This is the middle of a conveyor chain wheel. It joins a toothed plate to a keyless clamp bush on the shaft.

From the toothed plate's outer face, going inboard:
- toothed plate: 20 mm thick, bore 150.4 mm, hard wear steel of 450 HB;
- clamp bush: 110 mm outside, for a 70 mm shaft, 50 mm long, starting at the same face. It spreads as it is tightened, and is rated for 6800 N m.
- The chain's inner edge runs at 155 mm radius, so stay well inside it.

Torque is normally shared by two wheels. With one chain slack, a single wheel takes the drive's peak of 5 kN m. The wheel turns slowly and stops often, in brick dust. 80 a year.

Everything here is round, so the hub is turned from S355 bar, which also welds well to the hard plate if that is preheated.

The bore is 110 mm for the bush. The hub is 55 mm long, so it supports the bush's full 50 mm. A 190 mm seat, 20 mm long, centres the toothed plate with 0.4 mm of play. For that the plate's bore must grow from 150.4 to 190.4 mm, which is asked of the plate's designer. Behind the seat the diameter steps up to 205 mm. That shoulder stops the plate square to the axis.

The wall is 40 mm under the plate and 47.5 mm behind it, to take the bush's spreading force. Tightened for its 6800 N m, with friction of 0.12 and some 40 mm of its length bearing, the bush presses on the bore with about 117 MPa. A hub with a 150 mm seat, to suit a plate bored to 150.4 mm, and 165 mm behind it would be stretched round its bore with 390 MPa under the plate and 304 MPa behind it, while S355 bar of that size yields at about 285 MPa. With 190 and 205 mm the stress is at most 235 MPa, against a yield of about 275 MPa in the thicker bar. Hub and plate end flush on the outer face, with no groove for a weld, so the weld is a fillet on the inboard side, round the 205 mm shoulder. At 5 kN m it carries 5000/0.1025 = 49 kN round a 644 mm circle; with a 4 mm throat that is 19 MPa. Small chamfers at the bore help the bush in.

The model, in CadQuery:

```python
"""Sprocket hub."""

import cadquery as cq

LEAD_IN = 1  # chamfer on turned ends and bores
SPROCKET_T = 20
HUB = ((190, SPROCKET_T), (205, 35))  # thick enough for the clamp bush's spreading force
HUB_BORE = 110


def length_of(steps):
    return sum(length for _, length in steps)


def contour(steps, lead_in=LEAD_IN):
    """The outside of a turned piece as (radius, z), with a lead-in on each outer corner."""
    points, z = [], 0
    radii = [0, *(d / 2 for d, _ in steps), 0]
    for before, r, after, (_, length) in zip(radii, radii[1:], radii[2:], steps):
        points += [(r - lead_in, z), (r, z + lead_in)] if r > before else [(r, z)]
        z += length
        points += [(r, z - lead_in), (r - lead_in, z)] if r > after else [(r, z)]
    return points


def spindle(steps, bore=0):
    r, top = bore / 2, length_of(steps)
    inside = [(r + LEAD_IN, top), (r, top - LEAD_IN), (r, LEAD_IN), (r + LEAD_IN, 0)] if bore else [(0, top), (0, 0)]
    return (
        cq.Workplane("XZ")
        .polyline(contour(steps) + inside)
        .close()
        .revolve(360, (0, 0, 0), (0, 1, 0))
    )


steps = HUB
bore = HUB_BORE

result = spindle(steps, bore)
```
